An underwater inspection vehicle of 28.5 kg stands on two side plates, which also join its decks and guard its float. We need 80 a year.

Datum: ground level at mid-length; y fore and aft, z up.
- Upper deck, 15 mm thick: M5 x 40 screws with 15 mm washers enter its edge at y ±110 and ±270, z 203.5.
- Angle brackets, 2 mm thick, on the inner face: M4 x 16 screws at (±234, 78), (±251, 78) and (±22, 174). Their nylon-insert flange nuts are 10 mm across and 6 high.
- A sonar bracket, 3 mm thick, on one side only: the same screws and nuts at (±18, 91) and (±18, 113).
- Float: 600 long, from z 211 to 274, with its upper ends rounded to 55 mm.
- The lowest screw heads under the vehicle are at z 12.
- Water jets 70 mm across cross each plate at 45°, centred on y ±104, z 154 at the inner face. Most of each jet must get out.
- Nothing may stand out on the outer side. Sea water, knocks against quays.

The plate takes knocks and sea water and carries little load, so I rout it from 15 mm HDPE sheet. The outline is 600 x 274 mm, with the float's 55 mm radius at the upper corners, so no foam stands out beyond it.

All holes are symmetrical about mid-length, so one pattern serves both sides. Every recess is on the outer face, and the plate is finished in one set-up. The M4 nuts sit in recesses 13 wide and 8 deep, over 7 mm of plate. A 16 mm screw through a 2 mm bracket ends 7 mm up the recess, so it stays inside. Through the 3 mm sonar bracket it would end only 6 mm up, level with the top of the nut, whose nylon insert wants at least one turn of thread, 0.7 mm, beyond it. The four sonar recesses are therefore 9 mm deep, over 6 mm of plate, and the screw ends 1 mm beyond the nut. The M5 heads and washers need 6.2 mm and get 6.5.

Two large windows pass the jets. They end at z 176, which clips the top 13 mm of each jet but leaves a deep band for the deck screws. The post between them is 66 mm wide and carries the sonar bracket.

The model, in build123d:

```python
"""Side plate, drawn lying flat: x is the brief's y, y is its z, and z runs outward from the inner face."""

from build123d import *

CLEAR = {2: 2.4, 3: 3.4, 4: 4.5, 5: 5.5, 6: 6.6, 8: 9}
NUT_SINK = (13, 8)
SONAR_SINK = (13, 9)  # deeper, as the sonar bracket is 1 mm thicker than the others
EDGE_SINK = (16, 6.5)
LENGTH = 600
HEIGHT = 274
PLATE = 15
BOW = LENGTH / 2
NOSE_R, KNEE_Z, FOOT_Y = 55, 115, 232
WINDOW = [(33, 30, 25), (188, 30, 50), (242, 130, 80), (242, 176, 12), (33, 176, 12)]  # y, z, corner radius
UPPER_Z, LOWER_Z, LOWER_T = 196, 44, 12
LOWER_TOP = LOWER_Z + LOWER_T
EDGE_SCREWS = (-270, -110, 110, 270)
LOWER_END = 260
BRACKET_HOLE = 22
BRACKET_PITCH = 17
LOWER_BRACKETS = [s * (LOWER_END - 9 - k * BRACKET_PITCH) for s in (-1, 1) for k in (0, 1)]
UPPER_BRACKETS = (-22, 22)
SONAR_Z = 76
SONAR_HOLES = [(y, z) for y in (-18, 18) for z in (15, 37)]


def outline(points, plane=Plane.XY):
    """A polygon through (x, y), or (x, y, radius) where the corner is rounded."""
    with BuildSketch() as sketch:
        with BuildLine():
            Polyline([p[:2] for p in points], close=True)
        make_face()
        for x, y, *radius in points:
            if radius:
                fillet(sketch.vertices().sort_by_distance((x, y, 0))[0], radius[0])
    face = sketch.face()
    return plane * (face if face.normal_at().Z > 0 else -face)


SIDE_NUTS = (
    [(y, LOWER_TOP + BRACKET_HOLE) for y in LOWER_BRACKETS]
    + [(y, UPPER_Z - BRACKET_HOLE) for y in UPPER_BRACKETS]
)
SONAR_NUTS = [(y, SONAR_Z + z) for y, z in SONAR_HOLES]
SIDE_SINKS = [(y, UPPER_Z + PLATE / 2) for y in EDGE_SCREWS]

half = [(FOOT_Y, 0, 8), (BOW, KNEE_Z, 8), (BOW, HEIGHT, NOSE_R)]
with BuildPart() as part:
    extrude(outline(half + [(-y, z, r) for y, z, r in reversed(half)]), PLATE)
    for end in (-1, 1):
        extrude(outline([(end * y, z, r) for y, z, r in WINDOW]), PLATE, mode=Mode.SUBTRACT)
    with Locations(*[(y, z, PLATE) for y, z in SIDE_NUTS]):
        CounterBoreHole(CLEAR[4] / 2, NUT_SINK[0] / 2, NUT_SINK[1])
    with Locations(*[(y, z, PLATE) for y, z in SONAR_NUTS]):
        CounterBoreHole(CLEAR[4] / 2, SONAR_SINK[0] / 2, SONAR_SINK[1])
    with Locations(*[(y, z, PLATE) for y, z in SIDE_SINKS]):
        CounterBoreHole(CLEAR[5] / 2, EDGE_SINK[0] / 2, EDGE_SINK[1])

result = part.part
```
